Two flat jaw plates lie side by side in a pocket 10.03 mm wide and move 4 mm in opposite directions, carried by two idle rollers 32 mm apart, each turning on a fixed, hardened 4 mm pin across the pocket. Each plate is 5 mm thick and has an 8 mm slot for each roller; one plate can load a roller with about 1,100 N in a bump. The pin is pushed in last, through a roller that may hang 0.2 mm low, the grease must last without a nipple, and 1,200 rollers are needed a year.

A hard rolling surface is the main need, so the roller is bearing steel 100Cr6, turned, hardened and ground.

It is 7.97 mm across, which gives 0.03 mm of play in the slots. Its 9.9 mm length spans both plates and leaves 0.13 mm in the pocket. One long roller can serve both, because plates that bear on its top and bottom and move opposite ways turn it the same way.

The bought pin keeps its size, so the 4.03 mm bore has the running play. A 0.5 mm chamfer at each end of the bore catches the pin when the roller hangs 0.2 mm low. Halfway along, a groove 2 mm wide and 4.8 mm across stores grease. The wall there is still about 1.6 mm thick.

The part in CadQuery (millimetres):

```python
"""Guide roller. One roller carries both jaws. The grip tilts them opposite ways, so one bears on its top and the other on its bottom; they also move opposite ways,
so it rolls on both, and their loads largely cancel before they reach the pin."""

import cadquery as cq

EDGE = 0.3  # broken outer edges
RUN = 0.03  # play of the running fits
GUIDE_PIN_D = 4
SLOT_W = 8  # of the jaws' slots that the roller runs in
GUIDE_ROLLER_L = 9.9
ROLLER_LEAD = 0.5  # lets a guide pin find its roller's bore
GREASE_D, GREASE_W = 4.8, 2  # groove in a guide roller's bore


def roller(pin_d, length, lead):
    return (
        cq.Workplane("XY")
        .circle((SLOT_W - RUN) / 2)
        .extrude(length)
        .edges("%CIRCLE")
        .chamfer(EDGE)
        .faces(">Z")
        .workplane()
        .hole(pin_d + RUN)  # the bought pin keeps its size, so the bore has the play
        .edges(cq.selectors.RadiusNthSelector(0))
        .chamfer(lead)
    )


ring = roller(GUIDE_PIN_D, GUIDE_ROLLER_L, ROLLER_LEAD)
groove = (
    cq.Workplane("XY", origin=(0, 0, (GUIDE_ROLLER_L - GREASE_W) / 2))
    .circle(GREASE_D / 2)
    .extrude(GREASE_W)
)

result = ring.cut(groove)
```
